- An operator levels a camera stand with this, by fingers for a light camera and with a 5 mm hex key for a heavy one.
- It sits on a 4.96 mm steel shaft that ends 10 mm beyond the knob's inner face. The last 9 mm has a flat, 2 mm from the axis.
- A fixed bush ends 1 mm short of the inner face.
- The shaft's axis is 21.4 mm above the bench or breadboard, and fingers must get round the knob.
- Torque: about 0.1 N m.
- It must come off for service.
- Laboratory use, 60 a year.

A 20 mm diameter asks about 10 N at the rim for 0.1 N m, and leaves 11 mm above the bench for fingertips. At 17 mm long, the knob has room for both the shaft and a key. I turn it from 6061 bar, knurl it and anodise it black.

The 5 mm bore runs right through. The shaft fills the first 10 mm, and a hexagon 5.05 mm across flats is broached 6 mm deep from the outer end, so the key stops 1 mm short of the shaft. The through bore gives the broach's chips a way out.

An M3 set screw 4 mm from the inner face bears on the shaft's flat, so the knob can't slip and pulls off when the screw is slackened. Both rims have 0.5 mm chamfers.

The part in FreeCAD (millimetres):

```python
"""Level knob."""

import math
import FreeCAD as App
import Part
from FreeCAD import Vector

EDGE = 0.5  # chamfer on both rims
LEAD_IN = 0.3  # chamfer at the bore's mouth
LEVEL_KNOB = (20, 17)
LEVEL_HEX = (5.05, 6)
SHAFT = 5


def turned(*profile):
    """A solid of revolution about z from (diameter, z) corners."""
    points = [Vector(d / 2, 0, z) for d, z in profile]
    face = Part.Face(Part.makePolygon(points + points[:1]))
    return face.revolve(Vector(0, 0, 0), Vector(0, 0, 1), 360)


def drilled(d, depth, mouth=0):
    """A hole down from z = 0 with a 140 degree point, and a 90 degree mouth of that diameter."""
    top = [(mouth, 0), (d, (d - mouth) / 2)] if mouth else [(d, 0)]
    return turned((0, 0), *top, (d, -depth), (0, -depth - d / 2 * math.tan(math.radians(20))))


def facing(point, normal):
    """A place whose z axis is the outward normal of a face."""
    return App.Placement(Vector(*point), App.Rotation(Vector(0, 0, 1), Vector(*normal)))


KNOB_SCREW_Z = 4


def knob(d, length, bore, depth):
    """A knob with its inner face on z = 0, drawn without its knurl, and with the hole for an M3 set screw toward +x."""
    body = turned((0, 0), (d - 2 * EDGE, 0), (d, EDGE), (d, length - EDGE), (d - 2 * EDGE, length), (0, length))
    shaft_hole = drilled(bore, depth, bore + 2 * LEAD_IN)
    body = body.cut(shaft_hole.transformed(facing((0, 0, 0), (0, 0, -1)).toMatrix()))
    screw_hole = drilled(3, d / 2 - 1)
    return body.cut(screw_hole.transformed(facing((d / 2, 0, KNOB_SCREW_Z), (1, 0, 0)).toMatrix()))


def hex_socket(across, top, depth):
    radius = across / 2 / math.cos(math.radians(30))
    corners = [
        Vector(radius * math.cos(math.radians(60 * i)), radius * math.sin(math.radians(60 * i)), top)
        for i in range(6)
    ]
    return Part.Face(Part.makePolygon(corners + corners[:1])).extrude(Vector(0, 0, -depth))


(_, length), (across, depth) = LEVEL_KNOB, LEVEL_HEX
level = knob(*LEVEL_KNOB, SHAFT, length)
level = level.cut(hex_socket(across, length, depth))

result = level
Part.show(result)
```
